Two switches on a camera are turned from outside its underwater housing, each by a shaft that stands above the camera's top edge. A piece on the shaft's inner end has to reach down and move the switch's tab. Yearly need: 800.

Datum: the shaft's axis and its inner end.
- Shaft: 4.95 mm in diameter; flat 0.5 mm deep and 5.5 mm long, centred 7 mm from the end.
- Tab: 3.5 mm wide, its middle 10.5 mm from the axis, next to the shaft's end.
- The camera's back is 0.3 mm beyond the shaft's end. The gland that guides the shaft ends 18 mm above the shaft's end.
- The shaft must lift 8 mm to let the camera pass, and this piece then stops it against the gland.
- Load at the tab: up to 18 N.
- Dry inside, with salt air when opened.

The room sets the length: 18 mm to the gland less 8 mm of lift leaves 10 mm, so the hub is 10 mm long and its top face is the stop. It is 15 mm in diameter, bored 5 mm, with an M4 set screw 3 mm below the top, on the shaft's flat.

The arm is level with the shaft's end, where the tab is. It is 3 mm thick, reaches 13 mm from the axis and tapers by 15 degrees a side from the hub. A slot 4 mm wide and 5 mm deep straddles the tab with 0.5 mm of play. At 18 N a prong bends with 45 Nmm, or about 10 MPa.

Material is 6061, anodised. The blank is turned and reamed with a flange, and the arm is milled from that flange, so hub and fork are one piece and cannot slip on each other.

The model, in OpenSCAD:

```openscad
// Switch fork. Its arm hangs down behind the camera and straddles the tab of a switch.
//
// z = 0 is the hub's top face, toward the gland; the shaft's inner end is at z = -10.

$fn = 96;

BORE_D = 5;
HUB_D = 15;
HUB_L = 10;
FORK_L = 13;
FORK_T = 3;
FORK_TAPER = 15;
FORK_W = 4;
FORK_DEEP = 5;
FORK_R = 1;
HUB_SET_Z = -3;
SET_D = 4;
eps = 0.01;

root_x = HUB_D / 2 * sin(FORK_TAPER);
root_y = HUB_D / 2 * cos(FORK_TAPER);
end = root_y - (FORK_L - root_x) * tan(FORK_TAPER);

// centre of the rounding at the tip's corners
tip_x = FORK_L - FORK_R;
tip_y = end + FORK_R * tan(FORK_TAPER) - FORK_R / cos(FORK_TAPER);

module hub() {
    translate([0, 0, -HUB_L])
        linear_extrude(HUB_L)
            circle(d = HUB_D);
}

module slot() {
    translate([FORK_L, 0])
        hull()
            for (s = [-1, 1])
                translate([s * (FORK_DEEP - FORK_W / 2), 0])
                    circle(d = FORK_W);
}

module fork() {
    translate([0, 0, -HUB_L])
        linear_extrude(FORK_T)
            difference() {
                hull() {
                    circle(d = HUB_D);
                    for (s = [-1, 1])
                        translate([tip_x, s * tip_y])
                            circle(r = FORK_R);
                }
                slot();
            }
}

module bore() {
    translate([0, 0, -HUB_L - eps])
        cylinder(d = BORE_D, h = HUB_L + 2 * eps);
}

module set_hole() {
    translate([0, 0, HUB_SET_Z])
        rotate([0, 90, 0])
            cylinder(d = SET_D, h = HUB_D);
}

difference() {
    union() {
        fork();
        hub();
    }
    bore();
    set_hole();
}
```
